A page-turning robot hangs on a monitor mount. This piece joins its book bed, arm motor and camera mast to the mount's plate. Five a year, indoors.

Datum: on the bed's flat underside, midway between the four M4 screws; X across, Y up the spine, Z toward the book.

- Bed and mount plate: four M4 through both at X ±37.5, Y ±37.5. The plate is 90 square; below it, Y under 45 belongs to the mount.
- Bed also: 4 mm dowels at (±37.5, -20), M4 threads at (±37.5, -2). Keep screws at (±5, -33) reachable from below.
- Motor: 66.7 diameter, axis along Y at Z -20, back near Y 72. Three M4 on a circle of 52, uncertain by 6, one straight below the axis. A lead bundle leaves its bore.
- Mast foot: 59 wide, face at Y 72, Z -57 to -97; M5 at X ±20, Z -65 and -89; 4 mm dowels at X ±20, Z -77.
- A circuit board begins at X 46.
- Loads: 50 N along Y on the mast at Z 245; motor 2.2 N·m; motor warmth.

The knock on the mast governs: 50 N × 253 mm is 12.7 N·m at the mount. Two rails, 14.5 wide and 16 deep, take it to the plate. Across their bolt holes it gives about 15 MPa, which nearly solid PETG carries. PETG also stands the motor's warmth better than PLA.

Between the rails 61 mm stays open for a driver to the bed's screws. Behind the plate the rails turn down into cheeks that brace a 10 mm wall. The motor sits on the wall's back in a shallow round seat, with the mast's foot below it. Radial slots accept the uncertain screw circle.

I print it upside down, on the face that meets the bed, so that face comes out flat. The motor's lead hole is a teardrop, which closes without support. Dowels locate bed and mast, and two sunk screws hold the bed before the mount is fitted.

CAD program (CadQuery, mm):

```python
"""Cradle. It carries the motor and the mast, and its rails lie between bed and VESA plate.

X and Y are the brief's. Z = 0 is the bed's face toward the book, 15 above the brief's datum, so the bed's underside is at z = -15."""

import math

import cadquery as cq

VESA = 75  # VESA MIS-D 75 x 75, M4
FIT = 0.3  # play in the seats of the motor and the mast's foot
LEAD_IN = 0.5
M4_CLEAR = 4.5
M5_CLEAR = 5.5
BED_T = 15
BED_SCREW_BORE = 8
BED_DOWELS = [(s * VESA / 2, -20) for s in (-1, 1)]
DOWEL_HOLE = 4.2
DOWEL_SEAT = 4.6
CRADLE_SCREWS, CRADLE_SCREW_SINK = [(s * VESA / 2, -2) for s in (-1, 1)], 6
MOTOR_D = 66.7
MOTOR_Y, MOTOR_Z = 72, -35
STATOR_CIRCLE = 52
STATOR_ANGLES = (90, 210, 330)
MOTOR_SLOT = 6
ARM_LEAD_HOLE = 14
CRADLE_W, CRADLE_T, CRADLE_RAIL, CHEEK_R, WALL_T, WALL_SEAT = 90, 16, 14.5, 6, 10, 1.5
KEEL_TOP = -72
KEEL_BOTTOM = -112
KEEL_EDGE = 8
KEEL_X = 20
KEEL_SCREWS = [(s * KEEL_X, z) for s in (-1, 1) for z in (KEEL_TOP - KEEL_EDGE, KEEL_BOTTOM + KEEL_EDGE)]
KEEL_DOWELS = [(s * KEEL_X, (KEEL_TOP + KEEL_BOTTOM) / 2) for s in (-1, 1)]
MAST_W = 59
VESA_PLATE = 90
VESA_HOLES = [(a * VESA / 2, b * VESA / 2) for a in (-1, 1) for b in (-1, 1)]


def mouth_hole(d, depth, lead=LEAD_IN):
    """A hole down from z = 0, with a lead-in."""
    r = d / 2
    return (
        cq.Workplane("XZ")
        .polyline([(0, 0), (r + lead, 0), (r, -lead), (r, -depth), (0, -depth)])
        .close()
        .revolve(360, (0, 0), (0, 1))
    )


def motor_slots(circle, angles, width, depth):
    """Radial slots for the motor's screws, down from z = 0."""
    return (
        cq.Workplane("XY")
        .polarArray(circle / 2, angles[0], 360, len(angles))
        .slot2D(MOTOR_SLOT + width, width)
        .extrude(-depth)
    )


def face_back(tool, x, y, z):
    """Turn a tool's z = 0 toward +Y and put its origin at the given point."""
    return tool.rotate((0, 0, 0), (1, 0, 0), -90).translate((x, y, z))


under, wall_front, wall_back = -BED_T - CRADLE_T, MOTOR_Y - WALL_T, MOTOR_Y + WALL_SEAT
nose, toe, rail_x = -VESA_PLATE / 2, VESA_PLATE / 2, (CRADLE_W - CRADLE_RAIL) / 2
throat = toe + CHEEK_R + 1

# Rails, each with a cheek that braces the wall
rail = (
    cq.Workplane("YZ")
    .polyline([
        (nose, under),
        (throat, under),
        (toe, KEEL_BOTTOM + KEEL_EDGE),
        (toe + KEEL_EDGE, KEEL_BOTTOM),
        (wall_front, KEEL_BOTTOM),
        (wall_front, -BED_T),
        (nose, -BED_T),
    ])
    .close()
    .extrude(CRADLE_RAIL / 2, both=True)
    .edges(cq.selectors.NearestToPointSelector((0, throat, under)))
    .fillet(CHEEK_R)
    .faces("<Y")
    .edges("|Z")
    .fillet(3)
)
cradle = (
    cq.Workplane("XY", origin=(0, wall_front, KEEL_BOTTOM))
    .box(CRADLE_W, wall_back - wall_front, -BED_T - KEEL_BOTTOM, centered=(True, False, False))
    .union(rail.translate((-rail_x, 0, 0)))
    .union(rail.translate((rail_x, 0, 0)))
)

# Seat and slots for the stator
seat = mouth_hole(MOTOR_D + FIT, WALL_SEAT, 1)
slots = motor_slots(STATOR_CIRCLE, STATOR_ANGLES, M4_CLEAR, WALL_T + WALL_SEAT)
cradle = cradle.cut(face_back(seat, 0, wall_back, MOTOR_Z)).cut(face_back(slots, 0, wall_back, MOTOR_Z))

# Teardrop hole for the lead that comes out of the motor's bore
flank = ARM_LEAD_HOLE / 2 / math.sqrt(2)
cradle = cradle.cut(
    cq.Workplane("XZ", origin=(0, wall_front, MOTOR_Z))
    .moveTo(-flank, -flank)
    .threePointArc((0, ARM_LEAD_HOLE / 2), (flank, -flank))
    .lineTo(0, -2 * flank)
    .close()
    .extrude(-WALL_T)
)

# Seat and bolts of the keel, which is the mast's foot; dowels of mast and bed
cradle = cradle.cut(
    cq.Workplane("XY", origin=(0, MOTOR_Y, KEEL_BOTTOM))
    .box(MAST_W + 2 * FIT, WALL_SEAT, KEEL_TOP + FIT - KEEL_BOTTOM, centered=(True, False, False))
)
cradle = cradle.cut(
    cq.Workplane("XZ", origin=(0, MOTOR_Y, 0)).pushPoints(KEEL_SCREWS).circle(M5_CLEAR / 2).extrude(WALL_T)
)
dowel = mouth_hole(DOWEL_HOLE, DOWEL_SEAT)
for x, z in KEEL_DOWELS:
    cradle = cradle.cut(face_back(dowel, x, MOTOR_Y, z))
for x, y in BED_DOWELS:
    cradle = cradle.cut(dowel.translate((x, y, -BED_T)))

# Holes of the rails
rail_holes = cq.Workplane("XY", origin=(0, 0, under))
cradle = cradle.cut(
    rail_holes.pushPoints(VESA_HOLES + CRADLE_SCREWS).circle(M4_CLEAR / 2).extrude(CRADLE_T)
).cut(
    rail_holes.pushPoints(CRADLE_SCREWS).circle(BED_SCREW_BORE / 2).extrude(CRADLE_SCREW_SINK)
)

result = cradle
```
